A motor unit slides on a flat steel plate to tighten a toothed belt, and a fixed abutment is needed for the M8 adjusting screw that pushes it. The screw's axis is 40 mm above the plate and it pushes with up to 2 kN. The plate offers two M8 threads, 52 mm apart, on a line square to the screw. When the motor unit is slid fully in, its nearest edge is 13 mm from that line. Posts on either side leave 120 mm of width, and rollers leave 74 mm of height. Grease may drip on it. One vehicle needs one, so 200 a year.

The push acts 40 mm above the plate, so the block mainly has to resist tipping. I cut it from 20 mm S235 plate as an upside-down T. The thickness lies along the screw, which gives the base 10 mm on each side of its fixings and still leaves 3 mm to the motor unit.

Tipping is 2 kN x 40 mm = 80 N·m. Over 10 mm that is 8 kN, shared by two M8 screws. The upright is 24 mm wide, and just above the 12 mm foot it bends to 2,000 x 28 / 1,600 = 35 MPa.

The foot is 76 mm long, with two 9 mm holes on 52 mm, clear of the upright so that the screw heads have room. The adjusting screw runs in a thread through the full 20 mm, which will stand many adjustments. The profile is laser cut, the holes are drilled and tapped in a jig, and zinc keeps rust off the thread.

The part in build123d (millimetres):

```python
"""Tension block. Stands on y = 0; the screw runs along z."""

from build123d import *

JACK_Z = 40
JACK_T = 20
JACK_W = 24
JACK_FOOT = (76, 12)
JACK_SCREWS = 52
CLEAR = {3: 3.4, 4: 4.5, 5: 5.5, 6: 6.6, 8: 9, 10: 11}
CUT, SIDES = Mode.SUBTRACT, (-1, 1)

with BuildPart() as block:
    with BuildSketch() as outline:
        Rectangle(*JACK_FOOT, align=(Align.CENTER, Align.MIN))
        Rectangle(JACK_W, JACK_Z + JACK_W / 2, align=(Align.CENTER, Align.MIN))
        fillet([v for v in outline.vertices() if v.Y > 1], 3)
        with Locations((0, JACK_Z)):
            Circle(8 / 2, mode=CUT)
    extrude(amount=JACK_T / 2, both=True)
    with Locations(*[Plane.XZ.shift_origin((way * JACK_SCREWS / 2, 0, 0)) for way in SIDES]):
        Hole(CLEAR[8] / 2)

result = block.part
```
